- Carries the push of a 16 mm air cylinder to the user's tool. Positions run from the tip.
- Tools have an M6 x 1 thread, 6 mm deep, locked by a 3.2 mm nut. A 6 mm spanner holds the rod; with the rod in, a bracket plate comes to 19.5 mm from the tip.
- It slides in an 8.005 mm anodised guide and an 8 mm U-cup seal.
- Spacer and piston, together 10.2 mm long, have a 5 mm hole and start at 73.8 mm. The hole's far end is countersunk at 60° to 6.4 mm. They must stay on for good, with nothing standing out behind. An O-ring 5 x 1 seals inside the piston.
- Loads: 201 N push, 700 N pull on landing, 5.9 N across the tip when extended.
- Indoor air, greased once; 5,000 a year.

Nothing may project behind the piston, so the rod's own tail becomes the rivet. That calls for a ductile stainless steel: 304, turned, then ground to 7.96 mm for the guide and seal, and passivated.

The 4.98 mm tail is drilled 3.5 mm, 2 mm deep, so only a 0.74 mm rim has to be flared into the countersink. The drilled section is the weakest in tension: 700 / 9.9 mm² = 71 MPa. The step from 7.96 mm to the tail takes the push.

At the tip, 10 mm of thread holds the tool's 6 mm and the 3.2 mm nut. A 4.7 mm relief, just under the thread's root, lets the threading tool run out.

Flats 6 mm apart extend to 16 mm from the tip, which leaves 3.5 mm before the bracket plate. They run out at 45°. A 30° cone joins the 6 mm end to the full rod.

The model, in CadQuery:

```python
"""Piston rod. Tip at z = 0. With straight_tail, the rod before flaring, its tail of that length."""

import math
import cadquery as cq

STROKE = 35  # +1.4 / -0
TRAVEL = STROKE + 0.6  # bumper to bumper, so that the parts' tolerances never leave the stroke short
ROD_SIZE = 8
LEAD_IN = 0.3
RING_FROM_END = 1.2
RING_T = 1
CLOSURE_FROM_END = RING_FROM_END + RING_T
BUMPER_PROUD = 1.2  # the rated impact presses it in by 0.6 at working pressure and 0.8 at most
COLLAR_L = 9.3
SPACER_L = 4.3
PISTON_L = 5.9
TAIL_HOLE_D = 5
FLARE_L, FLARE_ANGLE = 1.2, 30
FLARE_D = TAIL_HOLE_D + 2 * FLARE_L * math.tan(math.radians(FLARE_ANGLE))
ROD_D = ROD_SIZE - 0.04  # runs in the reamed collar
ROD_OUT = 25.5
THREAD_D = 6
THREAD_L = 10
TIP_CHAMFER = 0.5
RELIEF_D = 4.7  # just under the thread's root
END_L = 12
CONE_ANGLE = 30
CONE_L = (ROD_D - THREAD_D) / 2 / math.tan(math.radians(CONE_ANGLE))
FLATS_AF = 6
FLATS_L = 4
TAIL_D = TAIL_HOLE_D - 0.02
TAIL_L = SPACER_L + PISTON_L
TAIL_BORE_D, TAIL_BORE_L = 3.5, 2  # drilled, so that only a thin rim is flared
DRILL_ANGLE = 140
TAIL_POINT_AT = TAIL_L - TAIL_BORE_L - TAIL_BORE_D / 2 / math.tan(math.radians(DRILL_ANGLE / 2))
FRONT_STOP = CLOSURE_FROM_END + COLLAR_L + BUMPER_PROUD
SPACER_X = FRONT_STOP + TRAVEL
SHOULDER_AT = ROD_OUT + SPACER_X
ROD_L = SHOULDER_AT + TAIL_L


def half_section(*corners):
    """The half section of a round feature, from its (diameter, z) corners."""
    return cq.Workplane("XZ").polyline([(d / 2, z) for d, z in corners]).close()


straight_tail = None

if straight_tail:
    end = SHOULDER_AT + straight_tail
    tail = [(TAIL_D, end - LEAD_IN), (TAIL_D - 2 * LEAD_IN, end), (TAIL_BORE_D, end)]
else:
    bend, spread = ROD_L - FLARE_L, FLARE_D - TAIL_HOLE_D
    tail = [(TAIL_D, bend), (TAIL_HOLE_D, bend), (FLARE_D, ROD_L), (TAIL_BORE_D + spread, ROD_L), (TAIL_BORE_D, bend)]
outline = half_section(
    (0, 0), (THREAD_D, 0), (THREAD_D, THREAD_L), (RELIEF_D, THREAD_L), (RELIEF_D, END_L),
    (THREAD_D, END_L), (ROD_D, END_L + CONE_L), (ROD_D, SHOULDER_AT), (TAIL_D, SHOULDER_AT), *tail,
    (TAIL_BORE_D, ROD_L - TAIL_BORE_L), (0, SHOULDER_AT + TAIL_POINT_AT),
)
rod = outline.revolve(360, (0, 0), (0, 1)).faces("<Z").edges().chamfer(TIP_CHAMFER)

# Two spanner flats that run out at 45 degrees
flat, out, last = FLATS_AF / 2, ROD_SIZE / 2, END_L + FLATS_L
flat_cut = (
    cq.Workplane("XZ")
    .polyline([(flat, END_L), (out, END_L), (out, last + out - flat), (flat, last)])
    .close()
    .extrude(ROD_SIZE / 2, both=True)
)
result = rod.cut(flat_cut).cut(flat_cut.mirror("YZ"))
```
